A robot's upper arm ends its swing, forward or back, on one of two rubber-like buffers. This part holds both buffers on the turret.

Coordinates are along and above the turret's ledge, from the midpoint of its two screws.
- Ledge: flat from −56 to +70 mm and at least 28 mm wide. M10 threads at ±24, 8 mm pin holes at ±38.
- Rear buffer's washer seats at (66, 45), facing straight up.
- Front buffer's washer seats at (−126.5, 17), facing forward and up, 57° from upright.
- Each buffer has an M12 stud, 16 mm long, through a 4 mm washer.
- Either buffer can push back with 22 kN along its stud.
- A conduit clamp, 40 mm across, is centred at (−95, 49). Its M6 screw lies 32 mm toward the ledge, on a line rising 10°.

Indoor use. 300 a year.

All the interfaces lie in one upright plane, so a single profile laser-cut from 25 mm S355 plate joins them without a weld. The thickness leaves 6.5 mm of steel on each side of the M12 threads.

The front buffer decides the section, because it hangs 70 mm beyond the ledge. Of its 22 kN, 12 kN press down, or 820 N m just outside the ledge, 68 mm from the buffer's seat. There the bar is about 35 mm high, and the clamp's tapped hole leaves a section modulus of about 4.2 cm³: 820 / 4.2 = 195 MPa, under 60 % of yield. Further out it thins to 28 mm.

The rear seat is a raised pad over the ledge, so its load goes nearly straight down.

Between them, part of the top edge slopes by 10°. This ramp touches the clamp's ring and takes its M6 screw.

Two M10 screws pass down through 36 mm of height, and two pins beside them locate the bar. All holes are drilled from the edges in a jig, and the bar is painted.

The model, in CadQuery:

```python
"""Stop bar. x runs along the ledge from the midpoint of the two screws; y is the height above the floor, with the ledge at y = 316; z runs through the thickness."""

import math
import cadquery as cq

STOP_PIN = (8, 24)
LEDGE_TOP = 316
TURRET_SOCKET = (-95, 365)
CONDUIT_D = 34
STOP_BAR_THICK = 25
STOP_BAR_HIGH = 36
STOP_BAR_NECK = 28
STOP_STUD, STOP_WASHER = (12, 16), (44, 13.5, 4)  # thread and length; ISO 7094 M12
STOP_BACK, STOP_FORWARD, STOP_TILT = (66, 361), (-126.5, 333), 147  # the washers' seats, and where the forward buffer points
LOOP_CLIP, LOOP_CLIP_TILT = (CONDUIT_D, 40, 15, 32, 6), 10  # a P-clip on the bar's ramp holds the shoulder's conduit off the bar
Y = cq.Vector(0, 1, 0)


def tan(angle):
    return math.tan(math.radians(angle))


def polar(r, angle):
    return r * math.cos(math.radians(angle)), r * math.sin(math.radians(angle))


PITCH = {3: 0.5, 4: 0.7, 5: 0.8, 6: 1, 8: 1.25, 10: 1.5, 12: 1.75}
CLEAR = {3: 3.4, 4: 4.5, 5: 5.5, 6: 6.6, 8: 9, 10: 11}
JIG_POINT = tan(31) / 2


def plug(profile, at, up):
    """The turned shape of a hole in the middle of the bar's thickness."""
    plane = cq.Plane(origin=(at[0], at[1], STOP_BAR_THICK / 2), xDir=up.cross(cq.Vector(0, 0, 1)), normal=(0, 0, 1))
    return cq.Workplane(plane).polyline(profile).close().revolve(360, (0, 0), (0, 1))


def drilled(at, up, d, depth, over=0.5):
    r = d / 2
    return plug([(0, -depth - d * JIG_POINT), (r, -depth), (r, over), (0, over)], at, up)


def tapped(at, up, d, depth, over=0.5):
    lead = PITCH[d]
    r, core = d / 2, round((d - lead) * 10 + 0.01) / 20
    bottom = depth + 2.5 * lead
    return plug(
        [(0, -bottom - 2 * core * JIG_POINT), (core, -bottom), (core, -depth), (r, -depth), (r, over), (0, over)],
        at,
        up,
    )


STOP_BAR_SCREWS, STOP_BAR_PINS = ([-x, x] for x in (24, 38))
STOP_BAR_TOP, STOP_NOSE = LEDGE_TOP + STOP_BAR_HIGH, cq.Vector(*polar(1, STOP_TILT))
STOP_SEATS = [(STOP_BACK, Y), (STOP_FORWARD, STOP_NOSE)]
RAMP_WAY, RAMP_UP = (cq.Vector(*polar(1, LOOP_CLIP_TILT + turn)) for turn in (0, 90))
LOOP_CLIP_SEAT = cq.Vector(*TURRET_SOCKET) - RAMP_UP * (LOOP_CLIP[1] / 2) + RAMP_WAY * LOOP_CLIP[3]


def stop_bar_outline():
    (x, z), nose, neck = STOP_BACK, cq.Vector(*STOP_FORWARD), LEDGE_TOP + STOP_BAR_NECK
    across = cq.Vector(*polar(1, STOP_TILT + 90)) * ((LEDGE_TOP - nose.y) / STOP_NOSE.x)
    ramp = [(LOOP_CLIP_SEAT.x + (high - LOOP_CLIP_SEAT.y) / tan(LOOP_CLIP_TILT), high) for high in (STOP_BAR_TOP, neck)]
    low, high = nose + across, nose - across
    return [
        (low.x, low.y),
        (x + 14, LEDGE_TOP),
        (x + 16, z),
        (x - 16, z),
        (x - 24, STOP_BAR_TOP),
        *ramp,
        (high.x, high.y),
    ]


part = cq.Workplane("XY").polyline(stop_bar_outline()).close().extrude(STOP_BAR_THICK).edges("|Z").fillet(2)

# screw holes
for x in STOP_BAR_SCREWS:
    part = part.cut(drilled((x, STOP_BAR_TOP), Y, CLEAR[10], STOP_BAR_HIGH + 1))

# pin holes
for x in STOP_BAR_PINS:
    part = part.cut(drilled((x, LEDGE_TOP), -Y, STOP_PIN[0], STOP_PIN[1] / 2 + 1))

# the buffers' studs
for seat, up in STOP_SEATS:
    part = part.cut(tapped(seat, up, STOP_STUD[0], STOP_STUD[1] - STOP_WASHER[2] + 3))

# the conduit clamp's screw
part = part.cut(tapped((LOOP_CLIP_SEAT.x, LOOP_CLIP_SEAT.y), RAMP_UP, LOOP_CLIP[4], 12))

result = part
```
